- Closes one end of a smoker's drum and lets smoke through to a second drum. One sits on each drum, flat faces together: 40,000 a year.
- Both drums are 280 mm across, in thin sheet whose cut edge stops 4 mm short of the joint face. The second drum's axis is 110 mm lower.
- Smoke passage: at least 6,000 mm², between 15 and 117 mm below the upper axis, clear of the grates in both drums.
- The lids' ends are 17 mm (upper) and 18 mm (lower) from the joint face.
- A 50 mm wide support is welded to the lower drum's cap, on its flat, 100 to 131 mm below that drum's axis.
- The buyer joins the drums with hand tools, reaching in through the lid openings.
- Load: 20 N·m of bending across the joint when the smoker is lifted by its end.
- Hot smoke inside, weather outside. Tool money is tight.

One tool should make both caps, so everything is symmetrical about a line 55 mm below the axis, halfway to the other drum. Turned upside down, the same piece fits the lower drum.

On that line lies a slot of 140 x 60 mm, 7,600 mm². Six 6.6 mm holes for M6 bolts surround it: two at the sides and two pairs 62 mm above and below. The 20 N·m then pulls one pair with 20,000 / 124 = 160 N, and the 1.2 mm flat of each cap has to bear it.

The cap is drawn from DC01 with a 4 mm outer corner, a little over three thicknesses. Its skirt is 14 mm deep, 3 mm short of the lid, and laps the drum by 10 mm for spot welds. It starts with 0.1 mm of play and flares 2 degrees, so the shell finds its way in. Slot and holes are pierced after drawing, which would otherwise distort them.

The model, in CadQuery:

```python
"""Port end cap. Two of these lie back to back between barrel and firebox."""

from math import radians, tan
import cadquery as cq

M6_HOLE = 6.6
DRUM_R = 140
FIREBOX_DROP = 110
CAP_CORNER, CAP_DEPTH = 4, 14
CAP_T, CAP_PLAY, CAP_FLARE = 1.2, 0.1, 2  # a cap's flared skirt goes over the shell, whose edge stops in its corner
PORT_W, PORT_H = 140, 60  # smoke port
PORT_BOLTS = [(-100, 0), (100, 0), (-35, -62), (35, -62), (-35, 62), (35, 62)]


def tand(a):
    return tan(radians(a))


CAP_R = DRUM_R + CAP_PLAY + CAP_T


def cap_form(inset, depth=CAP_DEPTH):
    """The solid within an end cap's outer face (inset 0) or inner face. The flat lies on z = 0, and y is up."""
    r_flat, r_rim = [CAP_R - inset + (z - CAP_CORNER) * tand(CAP_FLARE) for z in (inset, depth)]
    return (
        cq.Workplane("XZ")
        .polyline([(0, inset), (r_flat, inset), (r_rim, depth), (0, depth)])
        .close()
        .revolve(360, (0, 0), (0, 1))
        .faces("<Z")
        .edges()
        .fillet(CAP_CORNER - inset)
    )


PORT_Z = -FIREBOX_DROP / 2
PORT_CAP_HOLES = [(y, PORT_Z + z) for y, z in PORT_BOLTS]
opening = cq.Workplane("XY").pushPoints([(0, PORT_Z)]).slot2D(PORT_W, PORT_H).extrude(CAP_T)
bolts = cq.Workplane("XY").pushPoints(PORT_CAP_HOLES).circle(M6_HOLE / 2).extrude(CAP_T)

cap = cap_form(0).cut(cap_form(CAP_T)).cut(opening).cut(bolts)

result = cap
```
